A track's idler is pushed forward by a spring through a square tube, 40 mm outside with 4 mm walls, that slides in a 42 mm square guide. This part closes the tube's rear end and takes the spring. The spring is 39 mm outside and 20.5 mm inside, and presses with 4.6 kN at rest and 6.6 kN after 15 mm of travel. A 16 mm stem on the same axis must pass through freely. The stem's 19.5 mm shoulder has to stop against the rear face at the end of travel, and the 22.3 mm flange of a bolt in its tip has to stop against the front face at rest, so that the spring stays captive. Mud and water get in. 400 are needed a year.

A square plate welded onto the tube's end does all of this. I make it 38 mm square, 1 mm inside the tube on every side, so that the weld has a ledge to lie on. A 3 mm fillet is wider than this ledge and would stand about 2 mm out from the tube, where the guide leaves only 1 mm a side, so the bead must be ground flush with the tube's sides. What is left is enough, as the spring presses the plate onto the tube.

The hole is 16.5 mm, which frees the stem but stops both the 19.5 mm shoulder and the bolt's flange. The flange bears on a ring of 177 mm², so the captive spring's 4.6 kN makes 26 MPa there.

The plate is 6.35 mm thick. The spring's outer edge lies over the tube's walls, so some of its push goes straight into them. Around the bolt's flange the shear is 4600 / (π x 22.3 x 6.35) = 10 MPa. S235 is ample and welds easily. The laser cuts outline and hole in one go, with 5 mm corners.

The model, in OpenSCAD:

```openscad
// Slider cap.

$fn = 96;

T6 = 6.35;
SLIDER = 40;
SEAT_NECK = 16;

eps = 0.01;

// A centred square with its corners rounded to radius r.
module rounded_square(size, r) {
    offset(r)
        square(size - 2 * r, center = true);
}

module slider_cap() {
    difference() {
        linear_extrude(T6)
            rounded_square(SLIDER - 2, 5);
        translate([0, 0, -eps])
            cylinder(d = SEAT_NECK + 0.5, h = T6 + 2 * eps);
    }
}

slider_cap();
```
